- Holds the welding hoses behind a robot's elbow, just before they enter the wire feeder.
- Distances are from the elbow's axis, backward and upward.
- It is carried by the outer side of a folded shelf: an upright 4 mm steel sheet that ends 150 mm behind the axis and spans heights from 36 to 112 mm.
- The hose clip stands on an M8 stud, 8 mm long. The hose's centre must lie 281 mm back, 108 mm up and 10 mm outside the sheet. That centre is 50 mm above the foot of the clip.
- A second bar, 20 mm square and 150 mm long, will be welded to the underside 311 mm back.
- Load: 100 N from the hoses, 500 N if they snag.
- 40 are needed a year.

The clip is 131 mm beyond the end of the shelf, so this is a short cantilever. Solid square bar suits it: the M8 thread goes straight into it, and a thin tube would need an insert.

I use 20 x 20 S235. Welded flat against the sheet, its centre comes 10 mm outside, where the hose has to be. With its top face 58 mm up, the clip's 50 mm bring the hose to 108.

A snag of 500 N gives 500 × 131 / (20³ / 6) = 49 MPa at the shelf's edge. The bar is sawn to 265 mm. Of that, 90 mm lie along the sheet, which gives a long weld on thin metal. The M8 thread sits 221 mm from the front end, which is 281 mm behind the axis; on a plain bar the clip can't be fitted. It is drilled 6.8 mm in the middle of the top face, through all 20 mm, and tapped M8. The program draws the hole at the thread's full 8 mm. What remains behind the clip takes the second bar.

The part in build123d (millimetres):

```python
"""Hose arm.

x runs backward from the bar's front end, 60 mm behind the elbow's axis; y points up from the bar's middle, 48 mm above that axis; z points away from the sheet.
"""

import math
from collections import defaultdict, namedtuple
from functools import cache
from build123d import *

X = Vector(1, 0, 0)
Y = Vector(0, 1, 0)
CUT = Mode.SUBTRACT


def polar(radius, angle):
    return radius * math.cos(math.radians(angle)), radius * math.sin(math.radians(angle))


PITCH = {3: 0.5, 4: 0.7, 5: 0.8, 6: 1, 8: 1.25, 10: 1.5, 12: 1.75, 16: 2, 20: 2.5}  # ISO 261
BAY = 4000
RUNWAY_Z = 3470
RUNWAY_DEPTH = 760
RUNWAY_WIDTH = 450
RUNWAY_TOP = RUNWAY_Z + RUNWAY_DEPTH / 2
PLATE = 12
FLANGE = 20
HEAVY = 30
BACK_WEB = 15
SADDLE_PLATE = 24
CLEANER_TILT = 22  # the torch cleaner leans toward the arm
COLUMN = 740 + PLATE
COLUMN_LIFT = 40
COLUMN_START = COLUMN_LIFT + HEAVY
BUTTRESS_REACH = 480
BUTTRESS_HEIGHT = 1180
SEAT, BED = 21, 3  # a welded bar, and the part of it that is the moulded bed
GUIDE_HEIGHT = 70
BOOM_Z = 3515
BOOM_WIDTH = 560 + 2 * PLATE
BOOM_DEPTH = 640
BOOM_TIP = -3165
CARRIAGE_FRONT = -SEAT - GUIDE_HEIGHT - SADDLE_PLATE
BOOM_ROOT = CARRIAGE_FRONT - BED - HEAVY
BOOM_LENGTH = BOOM_ROOT - BOOM_TIP
BOOM_BOTTOM = BOOM_Z - BOOM_DEPTH / 2
SLIDE_LENGTH = 2440
RAIL_LENGTHS = dict(X=BAY // 2, Y=2980, Z=SLIDE_LENGTH - 40)
SADDLE_Z = (3200, 3840)
BUFFER = (80, 70)
POST_D = 100
POST_LOW = 1818
TRACK_TOP = 1050
DECK_X = (-3500, -1550)
DECK_Z = 1245
DECK = 10
RAILING, RAILING_TOP, RAILING_BAY = 40, 1810, 670
SLOPE = math.degrees(math.atan2(BUTTRESS_REACH, BUTTRESS_HEIGHT))
Stock = namedtuple("Stock", "kind width height wall length mitres", defaults=((0, 0),))
BARS = {  # sawn lengths
    "Column wall": Stock("rect", COLUMN - PLATE, PLATE, 0, RUNWAY_TOP - COLUMN_START - PLATE),
    "Runway flange": Stock("rect", RUNWAY_WIDTH, FLANGE, 0, BAY - 2 * FLANGE),
    "Runway back web": Stock("rect", RUNWAY_DEPTH - 2 * FLANGE, BACK_WEB, 0, BAY - 2 * FLANGE),
    "Runway nut bar": Stock("rect", 80, FLANGE, 0, RUNWAY_DEPTH - 2 * FLANGE),
    "Boom top": Stock("rect", BOOM_WIDTH - 2 * PLATE, PLATE, 0, BOOM_LENGTH),
    "Boom bottom": Stock("rect", BOOM_WIDTH - 2 * PLATE, PLATE, 0, BOOM_LENGTH),
    "Boom guide web": Stock("rect", BOOM_DEPTH, PLATE, 0, BOOM_LENGTH),
    **{f"{k} {side} seat": Stock("rect", width, SEAT - BED, 0, length) for k, length in (RAIL_LENGTHS | dict(X=BAY)).items() for side, width in (("wide", 130), ("narrow", 80))},
    "Saddle spacer": Stock("rect", 40, 20, 0, SADDLE_Z[1] - SADDLE_Z[0] - 40),
    "Chain support": Stock("box", 100, 50, 6, 280),
    "Chain driver": Stock("box", 120, 120, 6, 90),
    "Chain kerb": Stock("rect", 6, 30, 0, BAY),
    "Jack block": Stock("rect", 30, 20, 0, 60),
    "Eye pad": Stock("rect", 60, 25, 0, 100),
    "Striker block": Stock("rect", 60, 60, 0, 140),
    "Striker pad": Stock("rect", BUFFER[0], 10, 0, 180),
    "Guard pipe": Stock("tube", 30, 30, 2, BAY),
    "Guard post": Stock("rect", 20, 20, 0, 290),
    "Track beam": Stock("box", 100, 160, 6, BAY),
    "Track bearer": Stock("box", 100, 120, 6, 860, (0, SLOPE)),
    "Track post": Stock("box", 80, 80, 5, TRACK_TOP - 260 - FLANGE - COLUMN_START),
    "Track fishplate": Stock("rect", PLATE, 120, 0, 400),
    "Track tie": Stock("box", 120, 40, 4, 340),
    "Hose post": Stock("tube", POST_D, POST_D, 8, BOOM_BOTTOM - FLANGE - POST_LOW),
    "Post nut bar": Stock("rect", 100, FLANGE, 0, BOOM_WIDTH - 2 * PLATE),
    "Tow bar": Stock("rect", RAILING, RAILING, 0, RAILING_BAY - RAILING),
    "Guide rib": Stock("rect", 10, 20, 0, 120),
    "Trolley beam": Stock("box", 40, 100, 4, DECK_X[1] - DECK_X[0] - 40),
    "Collector arm": Stock("box", 110, 60, 6, 720),
    "Cleaner arm": Stock("box", 60, 60, 4, 190, (0, -CLEANER_TILT)),
    "Railing post": Stock("box", RAILING, RAILING, 4, RAILING_TOP - RAILING - DECK_Z - DECK),
    "Railing top": Stock("box", RAILING, RAILING, 4, DECK_X[1] - DECK_X[0]),
    "Railing bar": Stock("box", 30, 30, 2, RAILING_BAY - RAILING),
    "Hose arm": Stock("rect", 20, 20, 0, 265),
    "Hose arm end": Stock("rect", 20, 20, 0, 150, (-30, 0)),
}
Drilling = namedtuple("Drilling", "at axis d depth thread through sunk_d sunk reamed")  # at: the mouth; axis points out of it
HOLES = defaultdict(list)
HOLES["Hose arm"].append(Drilling((221, 10, 0), (0, 1, 0), 8, 20, 20, True, 0, 0, False))  # M8 for the hose clip: drilled 6.8, drawn at the thread's 8
FRONT = Plane(origin=(0, 0, 0), x_dir=X, z_dir=-Y)  # sketch x, y are the piece's x, z
SIDE = Plane.YZ  # sketch x, y are the piece's y, z


def outline(plane, points, radius=0):
    with BuildSketch(plane) as sketch:
        Polygon(*points, align=None)
        if radius:
            fillet(sketch.vertices(), radius)
    return sketch.sketch


def spun(points, mode=Mode.ADD):
    """Revolves (radius, z) points about Z."""
    revolve(outline(FRONT, points), Axis.Z, mode=mode)


def tap_drill(size):
    return {8: 6.8, 12: 10.2}.get(size, size - PITCH[size])


@cache
def bit(d, depth, thread, through, sunk_d, sunk, reamed):
    """The room that drill, tap and counterbore leave."""
    core, end = (tap_drill(d) if thread else d) / 2, depth + 0.5 * through
    steps = [(sunk_d / 2, sunk)] * bool(sunk) + [(d / 2, thread)] * bool(thread and not through) + [(d / 2 if through else core, end)]
    points, top = [(0, 0.5)], 0.5
    for radius, deep in steps:
        points += [(radius, top), (radius, -deep)]
        top = -deep
    with BuildPart() as p:
        spun(points + [(0, -end - (not through) * core / math.tan(math.radians(59)))])
    return p.part


def drilled(name):
    """Cuts the holes that HOLES lists for this piece."""
    if HOLES[name]:
        add([Plane(h.at, z_dir=h.axis) * bit(*h[2:]) for h in HOLES[name]], mode=CUT)


name = "Hose arm"

s = BARS[name]
spare = s.width * any(s.mitres)
with BuildPart() as p:
    with BuildSketch(SIDE.offset(-spare)):
        if s.kind == "rect":
            Rectangle(s.width, s.height)
        elif s.kind == "box":
            RectangleRounded(s.width, s.height, 2 * s.wall)
            RectangleRounded(s.width - 2 * s.wall, s.height - 2 * s.wall, s.wall, mode=CUT)
        else:
            Circle(s.width / 2)
            Circle(s.width / 2 - s.wall, mode=CUT)
    extrude(amount=s.length + 2 * spare)
    if spare:
        for x, mitre, keep in zip((0, s.length), s.mitres, (Keep.TOP, Keep.BOTTOM)):
            split(bisect_by=Plane((x, 0, 0), z_dir=(*polar(1, -mitre), 0)), keep=keep)
    drilled(name)

result = p.part
```
